Five covers a year are needed to keep clippings and dew off the electronics of a mowing robot. Sizes count from the middle of the box on the deck. The floor plate is 63.2 × 130.2 mm and 2 thick, with screw holes at (±22, ±62.5) reached from below; what stands on it rises to about 32 mm. A comb for the leads, 109.6 mm long and 30.8 high, stands on the floor's edge at x = −34 to −31.2, centred on y = −6, and has to fill a gap in the cover. A propeller sweeps overhead, so nothing may rise above 45 mm.

The cover is a plain shell with 2 mm walls, 68 × 135 × 35 mm outside. That leaves 33 mm of height within, just over the tallest lead, and stays 10 mm below the limit.

One long wall has an opening of 110 × 31 mm for the comb, so the cover lifts straight off without unplugging anything. The 4 mm of wall above it ties the two ends together.

Four 7 mm square bosses run from the roof down to the floor plate and merge with the end walls, which stiffens them. Their 2.3 mm pilots are 10 mm deep and take tapping screws from below, so no screw or hole on top lets water in.

It is printed in PLA upside down, on its top. The shell and bosses then grow upward without support, and the visible face is smooth from the bed.

The part in CadQuery (millimetres):

```python
"""Box cover."""

import cadquery as cq

TAPPING_PILOT = 2.3
BOX = (68, 135, 35)
BOX_WALL = 2
BOX_R = 2
BOX_BOSSES, BOX_BOSS_D = (44, 125), 7
GATE_L = 110
GATE_Y = -6
GATE_HIGH = 31
ON_FLOOR = (True, True, False)

cover = (
    cq.Workplane("XY")
    .box(*BOX, centered=ON_FLOOR)
    .edges("|Z")
    .fillet(BOX_R)
    .faces(">Z")
    .edges()
    .chamfer(0.6)
)
cavity = cq.Workplane("XY").box(
    BOX[0] - 2 * BOX_WALL, BOX[1] - 2 * BOX_WALL, BOX[2] - BOX_WALL, centered=ON_FLOOR
)
bosses = (
    cq.Workplane("XY", origin=(0, 0, BOX_WALL))
    .rarray(*BOX_BOSSES, 2, 2)
    .rect(BOX_BOSS_D, BOX_BOSS_D)
    .extrude(BOX[2] - 2 * BOX_WALL)
    .edges("|Z")
    .fillet(0.4)
)
pilots = (
    cq.Workplane("XY", origin=(0, 0, BOX_WALL))
    .rarray(*BOX_BOSSES, 2, 2)
    .circle(TAPPING_PILOT / 2)
    .extrude(10)
)
gate = cq.Workplane("XY", origin=(-BOX[0] / 2, GATE_Y, 0)).box(
    2 * BOX_WALL + 1, GATE_L, GATE_HIGH, centered=ON_FLOOR
)

result = cover.cut(cavity).union(bosses).cut(pilots).cut(gate)
```
